- Lift-up cover of a benchtop pump head. It hides the moving track and is the handle that opens it; only hand force acts on it.
- Datum: the rotor's axis, with distances forward from the mounting panel.
- Swings 90° about a cross axis 24 forward and 35 up. Open, its rear edge lands on a ledge of the body at height 21.5, 10 to 17 forward and 12.6 wide.
- Behind it, a plate 10 thick lies on the panel. Round the cross axis the plate is cut away to a radius of 17.4 in the middle and 13.8 at ±30 across, and to 18.3 from 19.7 to 28.3 on either side, where two tabs of the cover swing.
- Fixed to a metal lever's tongue: 30 wide, 41.5 to 49.5 forward, 31.8 to 35.8 up. Two M3 screws enter from below at ±11.5 across, 45.5 forward, and are undone for service.
- Shut, it rests on the body at height 4, from 37.5 to 41.5 forward. Behind that the body's sides lie at 3.2, as the cover's rear corners dip when it swings. In front it meets an arched edge that rises to 13 in the middle over a width of 46.
- It must match the head's outline: 65 wide, crown at 45.3, front face at 54.5.
- Inside, a carrier 59.6 wide rises as the cover opens.
- A separate grip with two 3 mm pegs, 24 apart at height 23.5, is glued to the face.
- 100 a year.

This is a curved shell with little load, so sintered PA12 suits it: no tool, and no supports to clean out of the inside. It is tumbled smooth, since hands touch it.

Sides and crown are 2 mm thick, which leaves 61 mm inside for the 59.6 mm carrier. The front bows outwards. In the middle it would be 4 mm thick, and the swell under the grip makes it 5.3. Its lower edge follows the arch and leaves a 0.5 mm seam.

The lever's tongue lies in a pocket with 0.15 mm of play, which places the cover sideways and stops it from sliding back. The pocket is open at the rear, so only the screws' grip keeps the cover from sliding forward: push it back against the tongue while they are tightened. Above it, a thickened seat holds two brass inserts, because these screws are undone for service.

The face swells towards the grip, so that the two parts run together. One peg fits a 3.2 mm hole and the other a slot 4 long; the first locates the grip and the second keeps it straight, whatever the pegs' exact spacing.

No switch senses the cover, so lifting it doesn't stop the rotor. The rollers turn freely, so they push only through their pins, 12.3 mm from the axis: at the motor's 0.7 N m they can nip a finger with 57 N, and harder where the gap narrows and wedges it. Nothing else on the cover would tell of this, so the crown carries the words "STOP PUMP BEFORE OPENING", in three lines that read from the front. The capitals are 5 mm high, in bold strokes about 1 mm wide, and 0.5 deep, which leaves 1.5 of the crown's 2 mm. After tumbling they are filled with black paint, since the cover is white. The words only warn: whoever ignores them can still be nipped.

The model, in build123d:

```python
"""Flip cover."""

from build123d import *

SIDES = (-1, 1)
INSERT_M3 = (4, 5)
HEAD_OUTLINE = (65, 45.3, 34, -14, -30.5, 4)
COVER_ROOM = (61, 43.3, 33, -14, -30.5, 2)
COVER_BACK = 10.5
COVER_INSIDE = 50.5
FACE = 54.5
FACE_BULGE = 1.8
FACE_R = 2
SEAM = 4
ARCH = 13.5
ARCH_W = 46
TAB_X, TAB_L = (20, 28), 3
GRIP_Z = 23.5
GRIP_L = 49
GRIP_H = 17
GRIP_FACE = 55.8
GRIP_PEG_X = 12
GRIP_HOLE = 3.2
GRIP_SLOT = 4
GRIP_BLEND = ((FACE - 2, 15, 22, 11), (FACE - 0.5, 6, 8, 4), (GRIP_FACE, 1.5, 0.8, 1))  # the cover swells up to the grip: distance from the panel, added length and height, tip radius
HINGE = (-24, 35)
TONGUE_X = 15
TONGUE_Y = (-49.5, -41.5)
TONGUE_Z = (31.8, 35.8)
COVER_SCREWS = (11.5, -45.5)
WARNING = {"STOP PUMP": -18, "BEFORE": -27, "OPENING": -36}  # lines on the crown, behind the tongue's seat; filled with black paint
LETTER_SIZE, LETTER_DEPTH = 7, 0.5  # capitals of this font size are 5 high


def both(span, side):
    return tuple(side * v for v in span)


def slab(x, y, z, mode=Mode.ADD):
    """A block between two values on each axis."""
    with Locations((sum(x) / 2, sum(y) / 2, sum(z) / 2)):
        Box(*(abs(b - a) for a, b in (x, y, z)), mode=mode)


def pocket(x, y, z):
    slab(x, y, z, Mode.SUBTRACT)


def boss(d, x, y, z, mode=Mode.ADD):
    """A cylinder along the one axis that is given two values."""
    axis = [isinstance(v, tuple) for v in (x, y, z)].index(True)
    span = (x, y, z)[axis]
    with Locations(tuple(sum(v) / 2 if v is span else v for v in (x, y, z))):
        Cylinder(d / 2, abs(span[1] - span[0]), rotation=((0, 90, 0), (90, 0, 0), (0, 0, 0))[axis], mode=mode)


def bore(d, x, y, z):
    boss(d, x, y, z, Mode.SUBTRACT)


def forward(sketch, start, end, mode=Mode.ADD):
    """Extrudes a front view between two distances ahead of y = 0."""
    extrude(Plane.XZ.offset(start) * sketch, end - start, dir=(0, -1, 0), mode=mode)


def outline(width, crown, shoulder, jowl, chin, radius):
    w = width / 2
    with BuildSketch() as sketch:
        with BuildLine():
            ThreePointArc((w, shoulder), (0, crown), (-w, shoulder))
            Line((-w, shoulder), (-w, jowl))
            ThreePointArc((-w, jowl), (0, chin), (w, jowl))
            Line((w, jowl), (w, shoulder))
        make_face()
        fillet(sketch.vertices(), radius)
    return sketch.sketch


def beyond_seam(drop, to):
    """All between the arched seam, lowered by drop, and the height to."""
    z, w = SEAM - drop, ARCH_W / 2
    with BuildSketch() as sketch:
        with BuildLine():
            ThreePointArc((w, z), (0, ARCH - drop), (-w, z))
            Polyline((-w, z), (-40, z), (-40, to), (40, to), (40, z), (w, z))
        make_face()
        fillet([v for v in sketch.vertices() if abs(abs(v.X) - w) < 0.01], 8)
    return sketch.sketch


def head_body(back):
    """The head's outer body, from back to its bowed face."""
    w = HEAD_OUTLINE[0] / 2 + 1
    with BuildPart() as body:
        forward(outline(*HEAD_OUTLINE), back, FACE + 1)
        with BuildSketch(Plane.XY.offset(-60)):
            with BuildLine():
                ThreePointArc((-w, FACE_BULGE - FACE), (0, -FACE), (w, FACE_BULGE - FACE))
                Polyline((w, FACE_BULGE - FACE), (w, 0), (-w, 0), (-w, FACE_BULGE - FACE))
            make_face()
        extrude(amount=120, dir=(0, 0, 1), mode=Mode.INTERSECT)
        fillet(body.faces().sort_by(Axis.Y)[0].edges(), FACE_R)
    return body.part


def lens(length, height, tip=0):
    with BuildSketch() as sketch:
        with BuildLine():
            for s in SIDES:
                ThreePointArc((s * length / 2, 0), (0, s * height / 2), (-s * length / 2, 0))
        make_face()
        if tip:
            fillet(sketch.vertices(), tip)
    return sketch.sketch


def warning():
    """The warning's letters, from their floors in the crown upward."""
    with BuildPart() as letters:
        with BuildSketch():
            for words, y in WARNING.items():
                with Locations((0, y)):
                    Text(words, LETTER_SIZE, font_style=FontStyle.BOLD)
        extrude(amount=60)
        forward(Pos(0, -LETTER_DEPTH) * outline(*HEAD_OUTLINE), 0, 60, Mode.SUBTRACT)
    return letters.part


with BuildPart() as cover:
    add(head_body(COVER_BACK))
    loft([Plane.XZ.offset(y) * Pos(0, GRIP_Z) * lens(GRIP_L + more, GRIP_H + swell, tip) for y, more, swell, tip in GRIP_BLEND])
    forward(beyond_seam(0, -60), 0, 60, Mode.SUBTRACT)
    forward(outline(*COVER_ROOM), 0, COVER_INSIDE, Mode.SUBTRACT)
    fillet(cover.edges().filter_by(Axis.X).group_by(Axis.Y)[-1].group_by(Axis.Z)[0], 8)
    with BuildSketch(mode=Mode.PRIVATE) as tabs:
        add(outline(*HEAD_OUTLINE))
        add(outline(*COVER_ROOM), mode=Mode.SUBTRACT)
        with Locations(*[(s * sum(TAB_X) / 2, HINGE[1]) for s in SIDES]):
            Rectangle(TAB_X[1] - TAB_X[0], 20, mode=Mode.INTERSECT)
    forward(tabs.sketch, COVER_BACK - TAB_L, COVER_BACK)
    # Seat for the cam lever's tongue
    slab(both(SIDES, TONGUE_X + 1.5), (-COVER_INSIDE, TONGUE_Y[1]), (TONGUE_Z[1] - 1.5, COVER_ROOM[1] - 0.8))
    slab((-8, 8), (-COVER_INSIDE, TONGUE_Y[1]), (TONGUE_Z[1], COVER_ROOM[1] + 0.2))
    pocket(both(SIDES, TONGUE_X + 0.15), (TONGUE_Y[0] - 0.15, TONGUE_Y[1]), TONGUE_Z)
    for s in SIDES:
        bore(INSERT_M3[0], s * COVER_SCREWS[0], COVER_SCREWS[1], (TONGUE_Z[1], TONGUE_Z[1] + INSERT_M3[1] + 1))
    with BuildSketch(Plane.XZ.offset(COVER_INSIDE)):  # for the grip's pegs
        with Locations((-GRIP_PEG_X, GRIP_Z)):
            Circle(GRIP_HOLE / 2)
        with Locations((GRIP_PEG_X, GRIP_Z)):
            SlotOverall(GRIP_SLOT, GRIP_HOLE)
    extrude(amount=GRIP_FACE - COVER_INSIDE, mode=Mode.SUBTRACT)
    add(warning(), mode=Mode.SUBTRACT)

result = cover.part
```
